Design the front housing of a 16 A C19 outlet, with the outlet's centre on the outer face of a steel panel as datum. The panel is 1.34 mm thick with paint; its window is 29.7 x 37.3 mm, R5.5, less 0.07 mm of paint on each edge, and the housing enters from the front. Outside, 42 mm of height is free; inside, breakers stand 18 mm to the left or to the right. A C20 plug brings a 29 x 21 mm recess, a shroud that needs a clear space of 26.5 x 34 mm, 25 mm deep, and 2 x 6 mm blades at (-4, ±6.5) and (4, 0). Contacts load from behind: straps 4 mm wide and 10 mm high, 13 to 23 mm behind the datum, and leaves 5.2 mm across that end 2.8 mm behind it and must stay 5 mm from the housing's outer face. From its blade's centre each strap reaches 6.15 mm up and 3.15 mm down, the one at (-4, -6.5) the other way round. A back closes it at 25 mm. It bears 100 N inward or sideways and 60 N outward; 24,000 a year.

Bezel, walls and boss are one injection moulding in PA6-GF30 V0, so no seam leads from live metal to the groove. The boss is 28 x 20 mm at its root, for the plug's recess.

The face stands 2.5 mm proud of the panel, which puts the leaf ends at least 5.3 mm behind it. The bezel, 34 x 41 mm, overlaps the window by about 2 mm all round and carries the inward push.

Two snap arms, 14 mm wide and 16 mm long, take the outward pull. Their barbs catch 1.1 mm of the painted edge. Going in, they strain by 1.5 x 1.1 x 1.1 / 14.7² = 0.8 %, which this plastic bears. Two slides in the mould form them.

Eight tapered ribs fill the bare window, so its paint squeezes them and the housing does not rattle. Pockets core the boss to keep its walls even. The blade slots are 2.4 mm wide, with a small lead-in, and the chambers behind are stepped to stop the straps.

The part in FreeCAD (millimetres):

```python
"""Outlet shell. Bezel, walls and boss are one moulding, so that no seam leads from the contacts to the groove."""

import math

import FreeCAD as App
import Part
from FreeCAD import Vector

SHEET = 1.2
WINDOW_W = 29.7
WINDOW_H = 37.3
BOSS_W, BOSS_H, BOSS_R = 20, 28, 3.5
POLE_PITCH, EARTH_OFFSET = 13, 8
SLOT_W, SLOT_L, EARTH_SLOT_L, LEAD_IN = 2.4, 6.4, 7.2, 0.2
POLES = {  # x, y, turn of the contact, length of the slot
    "L": (-EARTH_OFFSET / 2, -POLE_PITCH / 2, 180, SLOT_L),
    "N": (-EARTH_OFFSET / 2, POLE_PITCH / 2, 0, SLOT_L),
    "PE": (EARTH_OFFSET / 2, 0, 0, EARTH_SLOT_L)}
BEZEL_W, BEZEL_H, BEZEL_T, BEZEL_R, BEZEL_EDGE = 34, 41, 2.5, 2, 0.7
GROOVE_W, GROOVE_H, GROOVE_R, GROOVE_EDGE = 27, 34.6, 4.5, 0.5
DRAFT, ROOT_R = 0.5, 0.4  # least draft and root radius of the mouldings
SHELL_WALL, SHELL_L, FLOOR_T = 1.1, 25, 2
CHAMBER_W, CHAMBER_R, CHAMBER_PLAY, SEAT_PLAY = 6, 0.6, 0.9, 0.3
POCKETS = ((4.5, 10, 7.5, 4.5), (4.5, -9, 7.5, 6.5), (-4.5, 0, 7.5, 3))  # x, y, width, height: they core the boss
POCKET_R = 1
ARM_W, ARM_L, ARM_SLOT, BARB, BARB_L = 14, 16, 1.2, 1.3, 6  # snap arms
BARB_GAP, BARB_RAMP = SHEET + 0.25, 0.25  # the barb clears the paint, and its self-locking ramp takes up a thicker wall
RIB_R, RIB_L, RIB_X, RIB_Y = 0.6, 8, 6, 10.5  # crush ribs fill the bare window, and its paint squeezes them
SPIGOT_H = 2
TAB_W = 6.3
TAB_T = 0.8
CONTACT_R = 1.2
STRAP_L = 10
STRAP_RISE = 1
STRAP_Y = TAB_W / 2 + STRAP_RISE


def rounded_rectangle(width, height, radius, z):
    """Wire of a rounded rectangle, centred on the Z axis."""
    x, y = width / 2 - radius, height / 2 - radius
    arcs = [
        Part.ArcOfCircle(
            Part.Circle(Vector(cx, cy, z), Vector(0, 0, 1), radius), quarter * math.pi / 2, (quarter + 1) * math.pi / 2
        )
        for quarter, (cx, cy) in enumerate(((x, y), (-x, y), (-x, -y), (x, -y)))
    ]
    edges = []
    for arc, following in zip(arcs, arcs[1:] + arcs[:1]):
        edges += [arc.toShape(), Part.LineSegment(arc.EndPoint, following.StartPoint).toShape()]
    return Part.Wire(edges)


def rounded_prism(width, height, radius, length, origin=(0, 0, 0), taper=DRAFT):
    """Drafted prism on a rounded rectangle, narrowing away from its origin."""
    inset = abs(length) * math.tan(math.radians(taper))
    base = rounded_rectangle(width, height, radius, 0)
    end = rounded_rectangle(width - 2 * inset, height - 2 * inset, radius - inset, length)
    return Part.makeLoft([base, end], True, True).translated(Vector(*origin))


def edges_at(shape, z, half_x=BEZEL_W, half_y=BEZEL_H):
    """Edges centred at height z, within half_x and half_y of the Z axis."""
    found = []
    for edge in shape.Edges:
        centre = edge.CenterOfMass
        if abs(centre.z - z) < 0.1 and abs(centre.x) < half_x and abs(centre.y) < half_y:
            found.append(edge)
    return found


def groove():
    """Room for the shroud of a C20 plug, round the boss."""
    floor = FLOOR_T - SHELL_L
    room = rounded_prism(GROOVE_W, GROOVE_H, GROOVE_R, floor - BEZEL_T, (0, 0, BEZEL_T))
    boss = rounded_prism(BOSS_W, BOSS_H, BOSS_R, BEZEL_T - floor, (0, 0, floor))
    ring = room.cut(boss)
    return ring.makeFillet(ROOT_R, edges_at(ring, floor))


wall_x, wall_y = GROOVE_W / 2 + SHELL_WALL, GROOVE_H / 2 + SHELL_WALL
bezel = rounded_prism(BEZEL_W, BEZEL_H, BEZEL_R, BEZEL_T, taper=2 * DRAFT)
bezel = bezel.makeFillet(BEZEL_EDGE, edges_at(bezel, BEZEL_T))
shell = bezel.fuse(rounded_prism(2 * wall_x, 2 * wall_y, GROOVE_R + SHELL_WALL, -SHELL_L)).removeSplitter()
shell = shell.makeFillet(SHELL_WALL, edges_at(shell, -SHELL_L))

rib = Part.makeCone(RIB_R / 3, RIB_R, RIB_L, Vector(0, 0, -RIB_L))
ribs = [
    rib.translated(Vector(side_x * x, side_y * y, 0))
    for x, y in ((WINDOW_W / 2 - RIB_R, RIB_Y), (RIB_X, WINDOW_H / 2 - RIB_R))
    for side_x in (-1, 1)
    for side_y in (-1, 1)
]
shell = shell.multiFuse(ribs).removeSplitter()

# both rims of the groove
shell = shell.cut(groove()).removeSplitter()
shell = shell.makeFillet(GROOVE_EDGE, edges_at(shell, BEZEL_T, wall_x, wall_y))

for x, y, _, slot_l in POLES.values():
    shell = shell.cut(Part.makeBox(SLOT_W, slot_l, BEZEL_T, Vector(x - SLOT_W / 2, y - slot_l / 2, 0)))
shell = shell.makeChamfer(LEAD_IN, edges_at(shell, BEZEL_T, BOSS_W / 2 - 1, BOSS_H / 2 - 2))

# chambers for the leaves, and the pockets
for x, y, _, slot_l in POLES.values():
    shell = shell.cut(rounded_prism(CHAMBER_W, slot_l + CHAMBER_PLAY, CHAMBER_R, SHELL_L, (x, y, -SHELL_L)))
for x, y, width, height in POCKETS:
    shell = shell.cut(rounded_prism(width, height, POCKET_R, SHELL_L, (x, y, -SHELL_L)))

# up to the steps that hold the straps
for x, y, turn, slot_l in POLES.values():
    start, end = -(slot_l + CHAMBER_PLAY) / 2, STRAP_Y + CONTACT_R + TAB_T + SEAT_PLAY
    mouth = rounded_prism(
        CHAMBER_W, end - start, CHAMBER_R, SPIGOT_H + STRAP_L + SEAT_PLAY, (0, (start + end) / 2, 0)
    )
    mouth = mouth.rotated(Vector(0, 0, 0), Vector(0, 0, 1), turn).translated(Vector(x, y, -SHELL_L))
    shell = shell.cut(mouth).removeSplitter()

arm_y, slot_y, arm_root = ARM_W / 2, ARM_W / 2 + ARM_SLOT, -BARB_GAP - ARM_L
for side in (-1, 1):  # snap arms, cut free from the wall on three sides
    slot_x = side * (wall_x - SHELL_WALL / 2) - SHELL_WALL
    outline = [
        Vector(slot_x, y, z) for y, z in (
            (-slot_y, 0), (slot_y, 0), (slot_y, arm_root), (arm_y, arm_root),
            (arm_y, -BARB_GAP), (-arm_y, -BARB_GAP), (-arm_y, arm_root), (-slot_y, arm_root))]
    slots = Part.Face(Part.makePolygon(outline + outline[:1])).extrude(Vector(2 * SHELL_WALL, 0, 0))
    roots = [edge for edge in edges_at(slots, arm_root) if edge.BoundBox.XLength > SHELL_WALL]
    slots = slots.makeFillet(ROOT_R, roots)

    outline = [
        Vector(side * (wall_x + out), -ARM_W / 2, -BARB_GAP - down) for out, down in
        ((-SHELL_WALL / 2, 0), (0, 0), (BARB, BARB_RAMP), (BARB, BARB), (-SHELL_WALL / 2, BARB_L))]
    barb = Part.Face(Part.makePolygon(outline + outline[:1])).extrude(Vector(0, ARM_W, 0))
    shell = shell.cut(slots).fuse(barb).removeSplitter()

result = shell
Part.show(result)
```
